A robot's cable harness, 44 mm thick in its sleeve, comes out of a hole in the left side of the turret and has to turn forward at once. Take the hole's centre as datum, with x forward, y down and z out of the wall. A rubber grommet with a 60 mm rim, 3 mm high, lines the hole. Two M8 threads, 14 mm deep, lie at (82, -11) and (120, -11). Past x = 137 the harness runs on at y = 0, with its middle 47 mm off the wall. Each swing of the arm tugs at it, and stray sheets may brush past. The wall is an unmachined casting. 300 robots a year need one each.

The harness needs something to lean on outside and to be tied to, and it needs cover where it bends. One strip of 3.04 mm mild steel, laser-cut, bent twice and powder-coated, gives all three.

Its outer wall has its inner face 69 mm off the casting, just where a 44 mm harness centred at 47 mm touches it. The wall is 166 mm long and starts 29 mm behind the hole, so it shields the bend. Two slots at x = 54 and 68 take cable ties.

The foot is only 72 mm long and starts at x = 65, clear of the grommet. Beside it the sheet is cut back 8 mm from the casting, past the bend's 6 mm outer radius, so the foot folds cleanly and the rough wall isn't touched. The M8 screws sit behind the outer wall, so that has two 15 mm holes through which screw and driver pass.

CAD program (build123d, mm):

```python
"""Harness guide. The axes are the brief's; the origin lies on the casting, at (54, -36) from the hole's centre."""

import math
from typing import NamedTuple
from build123d import *

STOCK = 3  # machining stock on castings
GRIP = 0.6  # of a clamp or a rubber lip
LEAD = 0.8  # lead-in chamfer
FLAT_CORNER = 10
SHEET = 3.04
PITCH, FINE = {3: 0.5, 4: 0.7, 5: 0.8, 6: 1, 8: 1.25, 10: 1.5, 12: 1.75, 16: 2, 20: 2.5}, 1.5  # sockets, glands and conduit have the fine pitch
CORE = {3: 2.5, 4: 3.3, 5: 4.2, 6: 5, 8: 6.8, 10: 8.5, 12: 10.2, 16: 14, 20: 17.5}
CLEAR = {3: 3.4, 4: 4.5, 5: 5.5, 6: 6.6, 8: 9, 10: 11, 12: 13.5, 16: 17.5, 20: 22, 25: 25.5}
SINK = {3: 6.5, 4: 8, 5: 9.2, 6: 11, 8: 14.5, 10: 17.5, 12: 20, 16: 26, 20: 36}
GROOVE_W = 3.2
GROOVE_H = 1.9


def four(u, v):
    return [(u, v), (-u, v), (-u, -v), (u, -v)]


class Land(NamedTuple):
    """A round face, cut down to the plane from d to the opening inside."""

    face: Plane
    d: float
    inside: float = 0
    over: float = STOCK


class Flat(NamedTuple):
    """An oblong face, cut down to the plane."""

    face: Plane
    length: float
    width: float
    over: float = STOCK
    corner: float = FLAT_CORNER


class Back(NamedTuple):
    """The back of a flange, cut from its rim in to the neck."""

    face: Plane
    d: float
    neck: float
    over: float = 12


class Spigot(NamedTuple):
    """A face that is cut down from rim to d, and leaves a pilot of that height standing."""

    face: Plane
    d: float
    height: float
    rim: float


class Groove(NamedTuple):
    """An O-ring's groove in a face, from d outward."""

    face: Plane
    d: float


class Seat(NamedTuple):
    """A bore with a flat floor and a lead-in, opened from the hole that is there."""

    face: Plane
    d: float
    depth: float
    hole: float = 0
    lead: float = LEAD


class Lead(NamedTuple):
    """The lead-in of a bore that is cut from its far end."""

    face: Plane
    d: float


class Undercut(NamedTuple):
    """A circlip's groove in a bore, from the plane down."""

    face: Plane
    d: float
    width: float


class Pocket(NamedTuple):
    face: Plane
    length: float
    width: float
    corner: float
    depth: float


class Slot(NamedTuple):
    """A slot with round ends and a lead-in, along the face's x."""

    face: Plane
    length: float
    width: float
    depth: float
    lead: float = LEAD


class Scallops(NamedTuple):
    """Seats for screw heads in the back of a flange; a side cutter of d goes in from the rim, up to each spot."""

    face: Plane
    spots: list
    d: float
    over: float


class Holes(NamedTuple):
    """kind: "clear" and "tap" for screws of that size, "drill" and "ream" for plain holes. sink: depth of a counterbore."""

    face: Plane
    spots: list
    kind: str
    size: float
    depth: float
    through: bool = False
    sink: float = 0
    over: float = 0
    fine: bool = False

    @property
    def pitch(self):
        return FINE if self.fine else PITCH[self.size]

    @property
    def d(self):
        if self.fine:
            return self.size - FINE
        if self.kind == "ream":
            return round(self.size - 0.3, 1) if self.size <= 13 else math.floor(2 * self.size - 0.1) / 2
        return {"clear": CLEAR, "tap": CORE}.get(self.kind, {}).get(self.size, self.size)

    @property
    def drilled(self):
        return self.depth + (0 if self.through else 3 * self.pitch if self.kind == "tap" else self.kind == "ream" and self.size <= 13)


def clear(at, spots, size, depth, sink=0, over=0):
    return Holes(at, spots, "clear", size, depth, True, sink, over)


GUIDE_L = 166
GUIDE_OUT = 72
GUIDE_H = 58
GUIDE_TAB = (72, 40)
TIES, TIE_W, TIE_T = (14, 0), 7.6, 1.5  # along the guide
GUIDE_SCREWS = [(28, 25), (66, 25)]
HARNESS_D = 44


def outline(corners, at=Plane.XY):
    """A face through corners (u, v), or (u, v, radius) where they are rounded."""
    if sum(a[0] * b[1] - a[1] * b[0] for a, b in zip(corners, [*corners[1:], corners[0]])) < 0:
        corners = corners[::-1]
    spots, bends = [Vector(c[:2]) for c in corners], []
    for k, (spot, corner) in enumerate(zip(spots, corners)):
        back, on = ((spots[j % len(spots)] - spot).normalized() for j in (k - 1, k + 1))
        half, radius = math.radians(back.get_angle(on)) / 2, corner[2] if len(corner) > 2 else 0
        run = radius / math.tan(half)
        bends.append([spot + back * run, spot + (back + on).normalized() * radius * (1 / math.sin(half) - 1), spot + on * run] if run > 1e-3 else [spot])
    edges = []
    for bend, following in zip(bends, [*bends[1:], bends[0]]):
        if len(bend) > 1:
            edges.append(Edge.make_three_point_arc(*bend))
        if (following[0] - bend[-1]).length > 1e-6:
            edges.append(Edge.make_line(bend[-1], following[0]))
    return Face(Wire(edges)).moved(at.location)


def oblong(length, width, corner=0, about=(0, 0)):
    return [(about[0] + u, about[1] + v, corner)[: 3 if corner else 2] for u, v in four(length / 2, width / 2)]


def disc(d, at=Plane.XY, about=(0, 0)):
    return Face(Wire.make_circle(d / 2, Plane(at.from_local_coords(about), at.x_dir, at.z_dir)))


def level(z):
    return Plane.XY.offset(z)


def turn(profile, at=Plane.XY, mode=Mode.ADD):
    """Revolves a profile (r, z) about the z of a plane."""
    revolve(outline(profile, Plane(at.origin, at.x_dir, -at.y_dir)), Axis(at.origin, at.z_dir), mode=mode)


def tube(bore, d, z0, z1):
    return [(bore / 2, z0), (d / 2, z0), (d / 2, z1), (bore / 2, z1)]


def bored(holes):
    """The profile of one hole of a pattern."""
    r, floor = holes.d / 2, -holes.drilled
    wall = [(r, holes.over), (r, floor)]
    if holes.kind in ("tap", "ream"):
        wall = [(holes.size / 2, holes.over), (holes.size / 2, -holes.depth)] + ([] if holes.through else [(r, -holes.depth), (r, floor)])
    if holes.sink:
        wall = [(SINK[holes.size] / 2, holes.over), (SINK[holes.size] / 2, -holes.sink), (r, -holes.sink), (r, floor)]
    return [(0, holes.over), *dict.fromkeys(wall), (0, floor - (0 if holes.through else 0.6 * r))]


def machine(*cuts):
    """Takes machined features out of the piece in hand."""
    for cut in cuts:
        match cut:
            case Land():
                turn(tube(0, cut.d, 0, cut.over + 1), cut.face, Mode.SUBTRACT)
            case Back():
                turn(tube(cut.neck, cut.d, 0, cut.over), cut.face, Mode.SUBTRACT)
            case Spigot():
                r, top = cut.d / 2, cut.height
                turn([(r, 0), (cut.rim / 2, 0), (cut.rim / 2, top), (r - LEAD, top), (r, top - LEAD)], cut.face, Mode.SUBTRACT)
            case Groove():
                turn(tube(cut.d, cut.d + 2 * GROOVE_W, -GROOVE_H, 0), cut.face, Mode.SUBTRACT)
            case Flat():
                extrude(outline(oblong(cut.length, cut.width, cut.corner), cut.face), cut.over + 1, mode=Mode.SUBTRACT)
            case Pocket():
                extrude(outline(oblong(cut.length, cut.width, cut.corner), cut.face), -cut.depth, mode=Mode.SUBTRACT)
            case Slot():
                extrude(outline(oblong(cut.length, cut.width, cut.width / 2), cut.face), -cut.depth, mode=Mode.SUBTRACT)
                loft([outline(oblong(cut.length + 2 * k, cut.width + 2 * k, cut.width / 2 + k), cut.face.offset(k - cut.lead)) for k in (0, cut.lead)], ruled=True, mode=Mode.SUBTRACT)
            case Scallops():
                for spot in cut.spots:
                    extrude(disc(cut.d, cut.face, spot), cut.over, mode=Mode.SUBTRACT)
            case Seat():
                r = cut.d / 2
                mouth = [(r + cut.lead, 0), (r, -cut.lead)] if cut.lead else [(r, 0)]
                turn([(0, 0), *mouth, (r, -cut.depth), (0, -cut.depth)], cut.face, Mode.SUBTRACT)
            case Lead():
                turn([(0, 0), (cut.d / 2 + LEAD, 0), (cut.d / 2, -LEAD), (0, -LEAD)], cut.face, Mode.SUBTRACT)
            case Undercut():
                turn(tube(0, cut.d, -cut.width, 0), cut.face, Mode.SUBTRACT)
            case Holes():
                hole = Solid.revolve(outline(bored(cut), Plane.XZ), 360, Axis.Z)
                add([hole.moved(cut.face.location * Pos(spot)) for spot in cut.spots], mode=Mode.SUBTRACT)


def strip(corners, thickness, radius):
    """The section of a bent strip. corners: the line of its left side; all bends are square."""
    left, right = [], []
    for k, corner in enumerate(corners):
        ways = [(Vector(b) - Vector(a)).normalized() for a, b in zip(corners[max(k - 1, 0) : k + 1], corners[max(k - 1, 0) + 1 : k + 2])]
        across = Vector(corner) + sum((Vector(w.Y, -w.X) for w in ways), Vector()) * thickness
        radii = [(), ()] if len(ways) < 2 else [(radius,), (radius + thickness,)][:: 1 if ways[0].cross(ways[1]).Z > 0 else -1]
        left.append((*corner, *radii[0]))
        right.append((across.X, across.Y, *radii[1]))
    return left + right[::-1]


GUIDE_LINE = [(GUIDE_H, GUIDE_OUT), (0, GUIDE_OUT), (0, 0), (GUIDE_TAB[1], 0)]
GUIDE_RELIEF, GUIDE_ACCESS = 8, 15  # beside the tab; holes for the driver
TIE_SLOTS = [oblong(TIE_W + 1.4, SHEET + 0.2, 1, (x, GUIDE_H - HARNESS_D + GRIP - TIE_T / 2)) for x in TIES]

with BuildPart() as guide:
    extrude(outline(strip(GUIDE_LINE[::-1], SHEET, SHEET), Plane.YZ), GUIDE_L / 2, both=True)
    extrude(outline([(GUIDE_L / 2 - GUIDE_TAB[0], -5), (-GUIDE_L, -5), (-GUIDE_L, 80), (GUIDE_L / 2 - GUIDE_TAB[0], 80)]), GUIDE_RELIEF, mode=Mode.SUBTRACT)
    extrude([outline(opening, level(GUIDE_OUT)) for opening in TIE_SLOTS], -SHEET, mode=Mode.SUBTRACT)
    machine(clear(level(SHEET), GUIDE_SCREWS, 8, SHEET), Holes(level(GUIDE_OUT), GUIDE_SCREWS, "drill", GUIDE_ACCESS, SHEET, True))

result = guide.part
```
